This spring grips one pin of a mains plug and passes its current to a copper finger. Datum: the pin's axis; y = 0 at the body's face, with the outlet's face at y = 18.5.

- Pin 2 mm wide, 4 mm high. The shortest has full thickness only from y = 9; the longest reaches back to y = 3.
- Finger 2.6 × 1.2 mm, its upper face 2 mm below the axis and its middle 0.5 mm to one side, ending at y = 2.5.
- Pocket 5.4 mm wide, from 3.45 mm below the axis to 4.05 mm above, narrowing forward by 0.5° a side.
- An insulating wall lies at y = -2.5; start at least 1.5 mm ahead of it.
- Live metal stays 5 mm behind the outlet's face.
- Current 10 A; withdrawal 3.5 to 16 N.
- Six per product: 600,000 a year.

At 600,000 a year this is a progressive-die part, in 0.7 mm phosphor bronze, tinned. Two leaves, 2.8 mm wide where they slant, share the current at 10 / (2 × 2.8 × 0.7) = 2.6 A/mm².

They stand 1.2 mm apart at the throat, so a pin moves each by 0.4 mm. I estimate 7.5 N a leaf at 400 MPa. Friction of 0.27 to 0.45 then gives 4 to 7 N, to be tested. Each leaf springs from high on a channel wall, away from the stiff web, so the wall bends with it and softens it. A 1.5 mm radius eases the root, and the leaf slants down to the pin's axis.

The throat lies at y = 11.7, 2.7 mm inside the shortest pin's full thickness. Flared tips guide the pin in and end 5.1 mm behind the face. The channel runs from y = -0.9 to 2.5, clear of the longest pin. Its web has a crown only 0.7 mm wide, which concentrates the spot weld to the finger.

CAD program (CadQuery, mm):

```python
"""Contact."""

import math
import cadquery as cq

PIN_W = 4
NOSE_L = 18.5
STRIP_T, BEND_R = 0.7, 1.4
CHANNEL_W, WEB_Z = 4.9, -PIN_W / 2  # outside of the walls and of the web, whose narrow crown is the projection for its weld
WALL_X = (CHANNEL_W - STRIP_T) / 2  # the middle of a wall
CHANNEL_FROM, CHANNEL_TO = -0.9, 2.5  # the rear leaves 4 of creepage round a partition to the next finger; the front stays short of the longest earth pin
WALL_TOP = 3.8
LEAF_W, LEAF_ROOT, LEAF_L, LEAF_ANGLE = 3, 2, 7.6, 9.4  # the live tips stay over 5 behind the face of an unused nose
ROOT_R, SLANT_TO = 1.5, 10.1  # a leaf leaves the wall in a wide radius, and slants down to the pin's axis
LIP_L, LIP_ANGLE = 1.4, 30  # the flared tip of a leaf


def ahead(length, angle):
    """The step of this length that heads to +Y, turned left by the angle."""
    a = math.radians(angle)
    return cq.Vector(-length * math.sin(a), length * math.cos(a))


def sides(point, before, after):
    """The left and right corners of the strip where its heading changes at a point of its middle."""
    half = STRIP_T / 2 / math.cos(math.radians(after - before) / 2)
    left = ahead(half, (before + after) / 2 + 90)
    return (point + left).toTuple(), (point - left).toTuple()


def leaf_edge(z):
    """The long edge of a leaf, as (y, z), that leaves the wall at this height."""
    drop = WALL_TOP - LEAF_W / 2
    return [(CHANNEL_TO, z), (CHANNEL_TO + LEAF_ROOT, z), (SLANT_TO, z - drop), (NOSE_L, z - drop)]


def make_channel():
    """The bent channel, up to where the leaves begin."""
    return (
        cq.Workplane("XZ", origin=(0, CHANNEL_TO + ROOT_R, 0))
        .center(0, (WEB_Z + WALL_TOP) / 2)
        .rect(CHANNEL_W, WALL_TOP - WEB_Z)
        .extrude(CHANNEL_TO + ROOT_R - CHANNEL_FROM)
        .edges("|Y and <Z")
        .fillet(BEND_R + STRIP_T)
        .faces("<Y or >Y or >Z")
        .shell(-STRIP_T)
    )


def make_leaf():
    """The leaf at +X, before its long edges are cut."""
    root = cq.Vector(WALL_X, CHANNEL_TO + LEAF_ROOT)
    throat = root + ahead(LEAF_L, LEAF_ANGLE)
    tip = throat + ahead(LIP_L, -LIP_ANGLE)
    start_l, start_r = sides(cq.Vector(WALL_X, CHANNEL_TO + ROOT_R), 0, 0)
    root_l, root_r = sides(root, 0, LEAF_ANGLE)
    throat_l, throat_r = sides(throat, LEAF_ANGLE, -LIP_ANGLE)
    tip_l, tip_r = sides(tip, -LIP_ANGLE, -LIP_ANGLE)
    outline = [start_l, root_l, throat_l, tip_l, tip_r, throat_r, root_r, start_r]
    leaf = cq.Workplane("XY").polyline([p[:2] for p in outline]).close().extrude(WALL_TOP, both=True)
    for corner, radius in (
        (root_l, BEND_R),
        (root_r, BEND_R + STRIP_T),
        (throat_r, BEND_R),
        (throat_l, BEND_R + STRIP_T),
    ):
        leaf = leaf.edges(cq.selectors.NearestToPointSelector(corner)).fillet(radius)
    return leaf


def make_contact():
    leaf = make_leaf()  # two leaves 1.2 apart; each presses on a pin with about 7.5 N
    lower, upper = leaf_edge(WALL_TOP - LEAF_W), leaf_edge(WALL_TOP)
    side = (
        cq.Workplane("YZ")
        .polyline([(CHANNEL_FROM, WEB_Z), (CHANNEL_TO, WEB_Z), *lower, *upper[:0:-1], (CHANNEL_FROM, WALL_TOP)])
        .close()
        .extrude(CHANNEL_W, both=True)
        .edges(
            cq.selectors.BoxSelector(
                (-1, CHANNEL_TO - 0.1, WEB_Z + 0.1), (1, SLANT_TO + 0.1, WALL_TOP + 0.1)
            )
        )
        .fillet(ROOT_R)
    )
    return make_channel().union(leaf).union(leaf.mirror("YZ")).intersect(side)


result = make_contact()
```
